A light brace measures the left leg's movement in indoor trials, and its knee pivot must be held to a cuff on the outer thigh. In mm from the pivot's axis on the bar's inner face, with x up the thigh and z outward, the cuff's two M3 screws sit near x 203 and 213, where the thigh has pushed the bar's middle out to about z 27, sloping 8.6°. At the pivot a pin with a 6 mm spigot, 2.8 mm long, is drawn in by a screw, and a 5 mm dowel is pressed in at x 12.5 to limit the knee. The bar carries only the brace's weight, under 10 N; five are made a year.

Hardly any load acts here, so the bar can be slim: 12 mm wide and 3 mm thick. The thickness comes from the pivot, since it must exceed the 2.8 mm spigot for the pin's shoulder to clamp.

The bar runs straight for 42 mm, so that the pivot turns in a flat plane. One bend then leads it out along the thigh at 8.6°, to an end 7 mm past the last screw. At the pivot it widens into a round head of 14.5 mm radius, which backs the moving half.

Tempered 42CrMo4 keeps its shape when the brace is pulled on, and holds the pressed dowel. The blank is cut by laser and bent on the brake. The holes are finished in a jig after bending, and the bar is tumbled and nickelled.

The part in build123d (millimetres):

```python
"""Left thigh bar."""

import math
from build123d import *

PLATE_T = 3
HEAD_R = 14.5
SPIGOT_D = 6
STOP_PIN_SEAT = 4.99
STOP_PIN_AT = 12.5
LEFT_BAR_W = 12
LEFT_BAR_CORNER = 4
CUFF_SCREWS = (-5, 5)
LEFT_THIGH_BAR = [(0, PLATE_T / 2), (42, PLATE_T / 2, 8), (220, 28.4)]
THIGH_CUFF_AT = 168


def straights(path):
    """Start and end of each straight run of a centre line."""
    corners = [Vector(p[:2]) for p in path]
    ways = [(b - a).normalized() for a, b in zip(corners, corners[1:])]
    back = [0, *(p[2] * math.tan(math.radians(u.get_angle(v)) / 2) for p, u, v in zip(path[1:], ways, ways[1:])), 0]
    return [(corners[k] + way * back[k], corners[k + 1] - way * back[k + 1]) for k, way in enumerate(ways)]


def strip(path, thickness, width, corner=0):
    """A bent strip on a centre line in the XZ plane, its width along Y."""
    beside = lambda a, b, by: [p + Vector(0, 0, by).cross((b - a).normalized()) for p in (a, b)]
    faces = [[beside(a, b, by) for a, b in straights(path)] for by in (-thickness / 2, thickness / 2)]
    with BuildPart() as bent:
        with BuildSketch(Plane.XZ):
            with BuildLine():
                for runs in faces:
                    for a, b in runs:
                        Line(a, b)
                    for (a, b), (c, _) in zip(runs, runs[1:]):
                        TangentArc(b, c, tangent=b - a)
                for end in (0, -1):
                    Line(faces[0][end][end], faces[1][end][end])
            make_face()
        extrude(amount=width / 2, both=True)
        if corner:
            tip = Vector(path[-1][0], 0, path[-1][1])
            fillet([e for e in bent.edges() if abs(e.length - thickness) < 1e-3 and (e.center() - tip).length < width / 2 + 0.01], corner)
    return bent.part


def on_strip(path, run, along):
    """The plane on a strip's centre line, so far along a run from its first corner."""
    a, b = (Vector(p[0], 0, p[1]) for p in path[run:run + 2])
    way = (b - a).normalized()
    return Plane(a + way * along, x_dir=way, z_dir=way.cross(Vector(0, 1, 0)))


def inner_leaf(length, width):
    """The half of a light pivot that carries the joint pin and the stop pin."""
    with BuildSketch() as leaf:
        Circle(HEAD_R)
        with Locations((length / 2, 0)):
            RectangleRounded(length, width, width / 2 - 2)
    return leaf.sketch


def drill_inner_leaf():
    Cylinder(SPIGOT_D / 2, 4 * PLATE_T, mode=Mode.SUBTRACT)
    with Locations((STOP_PIN_AT, 0)):
        Cylinder(STOP_PIN_SEAT / 2, 4 * PLATE_T, mode=Mode.SUBTRACT)


with BuildPart() as bar:
    add(strip(LEFT_THIGH_BAR, PLATE_T, LEFT_BAR_W, LEFT_BAR_CORNER))
    extrude(inner_leaf(20, LEFT_BAR_W), amount=PLATE_T)
    drill_inner_leaf()
    with Locations(*[on_strip(LEFT_THIGH_BAR, 1, THIGH_CUFF_AT + x) for x in CUFF_SCREWS]):
        Cylinder(3.4 / 2, 2 * PLATE_T, mode=Mode.SUBTRACT)

result = bar.part
```
